Five seams on each of 500 robot arms a year have sixteen screw heads set in pockets round a neck, and these must be hidden from fingers and dirt. The neck is 116 mm in diameter and 10 mm wide, the heads lie 0.2 mm under its surface, and the links on either side are 118 to 120 mm across. At three of the seams the pockets are also open at the neck's end, into a 0.5 mm gap beyond which the next link turns. The cover goes on after the screws are tight and comes off without tools or loose fasteners; indoors, it sees room light, dust and cleaning water.

A split metal or hard plastic ring would need a catch, which could pinch or come loose. A closed rubber ring holds itself, and stretches over the larger links when it goes on or comes off.

Its bore is 114.2 mm when free, on a 116 mm neck. That 1.6 % of stretch keeps it gripping without pulling it down into the pockets. Fitted, it is 1.5 mm thick and 119 mm across, so it lies about level with its neighbours and gives sleeves no edge to catch. It fills the neck's 10 mm width.

The ring is drawn free, as the mould makes it, so its outside is 117.2 mm, for a wall of 1.5 mm. Moulded to the fitted 119 mm, it would have a wall of 2.4 mm and stand nearly 121 mm across on the neck, proud of all its neighbours.

At the three seams with a running gap, the band alone keeps fingers out but misses part of the need: fine dust and water can still reach the heads through the 0.5 mm gap and the pockets' open ends. The designers of the foot, the large housing and the forearm bend are therefore asked to replace each pocket by a round 8 mm counterbore, sunk from the side to the same depth. It takes the 7 mm head, and as the screws sit 6 mm from the neck's end, it leaves 2 mm of whole neck there for the band to close on. The band's grip is light, so the heads there also get a film of silicone grease against rust, which EPDM bears, before the band goes on.

EPDM stands up to light, ozone and water under constant stretch. The plain section is compression moulded.

The part in FreeCAD (millimetres):

```python
"""Large band. Rubber ring that is stretched over a neck and its screws. It is drawn free, as moulded"""

import FreeCAD as App
import Part
from FreeCAD import Vector

band_w = 10
band_bore_d = 114.2
BAND_T = 1.5

outer_d = band_bore_d + 2 * BAND_T  # free; on the neck it grows to 119
start = Vector(0, 0, -band_w)

outside = Part.makeCylinder(outer_d / 2, band_w, start)
inside = Part.makeCylinder(band_bore_d / 2, band_w, start)

result = outside.cut(inside)
Part.show(result)
```
